The metering piston of a 200 µL pipette slides through a fixed O-ring. Heights from the floor under that ring; mm.

- Displace 200 µL in 16 mm of stroke, within 0.8%.
- O-ring: 3.8 bore, 1.5 cord, in a gland 6.65 across. It is greased, and drags up to 3.3 N if it runs dry. The piston is pushed in through it at assembly.
- A guide bush above the ring has a 4.2 bore. The cylinder below is 4.16 at its narrowest and ends at z = -21.8.
- A plastic head sits on top, with a blind hole 2.9 across and 5.1 deep. Its lower face travels between z = 42.2 and 61.6. It must not come off.
- The ring must seal at both ends of that travel.
- Sample vapour and ethanol reach the piston. Yearly need: 50,000.

200 µL in 16 mm is 12.5 mm², so the piston is 4 mm across, which gives 201 µL. An error of 0.01 mm on the diameter changes the volume by 0.5%. The rod is therefore turned from drawn bar, then ground centreless and polished, which also spares the O-ring. 316 stainless resists the vapour.

The length is caught between two limits. At the top of its travel the piston's full diameter must still reach below the ring. The chamfer takes up the lowest 1.1 mm, so the piston needs more than 62.7 mm. At the bottom it must not strike the end of the cylinder, so it has to stay under 64 mm. At 63 mm its full diameter reaches 0.3 mm below the ring's floor, and it stops 1.0 mm short of the end.

The lower end has a slim chamfer, 0.4 mm in over 1.1 mm, which opens the O-ring without cutting it. The upper end is a shank 3 mm across and 5 mm long, knurled so that the pressed-on head holds.

The model, in build123d:

```python
"""Piston. Here z = 0 is its lower end, not the floor under the O-ring; the shank's knurl is drawn plain."""

from build123d import *

PISTON_D = 4
PISTON_L = 63
SHANK_D = 3
SHANK_L = 5
SEAL_LEAD = (0.4, 1.1)
PRESS_LEAD = (0.25, 0.7)


def half_section(*points):
    """A profile to be revolved, of corners (radius, height) or (radius, height, fillet)."""
    with BuildSketch(Plane.XZ) as profile:
        Polygon(*[point[:2] for point in points], align=None)
        for r, z, radius in (point for point in points if len(point) == 3):
            fillet(profile.vertices().sort_by_distance((r, z, 0))[0], radius)
    return profile.sketch


r, shank, top = PISTON_D / 2, SHANK_D / 2, PISTON_L + SHANK_L
with BuildPart() as piston:
    revolve(half_section((0, 0), (r - SEAL_LEAD[0], 0), (r, SEAL_LEAD[1]), (r, PISTON_L), (shank, PISTON_L),
                         (shank, top - PRESS_LEAD[1]), (shank - PRESS_LEAD[0], top), (0, top)), Axis.Z)

result = piston.part
```
